A round cover keeps rain and spray off a drone's flight controller. Your part is its upright wall.

Take the deck's surface as zero height and the cover's axis as centre. The wall stands on a foam ring stuck to the deck, 159.4 mm inside and 166 mm outside, which is 2 mm thick and should be squeezed to 1.4 mm. Inside the ring lies a round tray, 159 mm across and 2.5 mm high. A flat lid, 164 mm across, is glued on top; its underside is at 42.5 mm, set by posts that also take the lid's screws.

One 2.5 mm cable enters from the rear at a height of 11.4 mm, through a rubber grommet for a 12 mm hole with a 16 mm flange. The grommet's groove will be ordered to suit your wall.

It lives outdoors in sun, rain and fertiliser, from -15 to 40 °C. Loads are only wind and handling. Quantity: 100 a year.

A moulded cover would need a tool that 100 pieces a year don't justify. A hoop can be made from flat strip: cut by laser with its cable hole, bent hot and welded at one seam. ASA suits this, since it welds and stands up to sun.

The wall is 1.5 mm thick and 163 mm outside. Its 160 mm bore clears the tray by 0.5 mm all round, its foot lies wholly on the foam ring, and the lid overhangs it by 0.5 mm.

The height follows from the neighbours: 42.5 mm less 1.4 mm of squeezed foam gives 41.1 mm. The posts set the lid, so a correct height also sets the squeeze.

The 12 mm hole is centred 10 mm above the wall's foot. That leaves 4 mm of wall below it, and the grommet's flange passes 0.9 mm over the tray.

The part in OpenSCAD (millimetres):

```openscad
// Cover wall. A hoop round the tray; it is bonded to the lid, and stands on the gasket.
//
// z = 0 is the wall's foot, 1.4 mm above the deck; the rear is +y.

$fn = 360;

SHEET = 2.5;
COVER_D = 164;
COVER_POST_H = 40;
COVER_WALL = 1.5;
COVER_WALL_D = 163;
COVER_H = SHEET + COVER_POST_H;
COVER_CABLE_Z = 10;
GASKET_FITTED = 1.4;
COVER_GROMMET = [12, 8, 16];

outer = COVER_WALL_D / 2;

module wall() {
    difference() {
        linear_extrude(COVER_H - GASKET_FITTED)
            difference() {
                circle(outer);
                circle(outer - COVER_WALL);
            }
        translate([0, 0, COVER_CABLE_Z])  // way in for the antenna's cable
            rotate([-90, 0, 0])
                cylinder(h = COVER_D, r = COVER_GROMMET[0] / 2);
    }
}

wall();
```
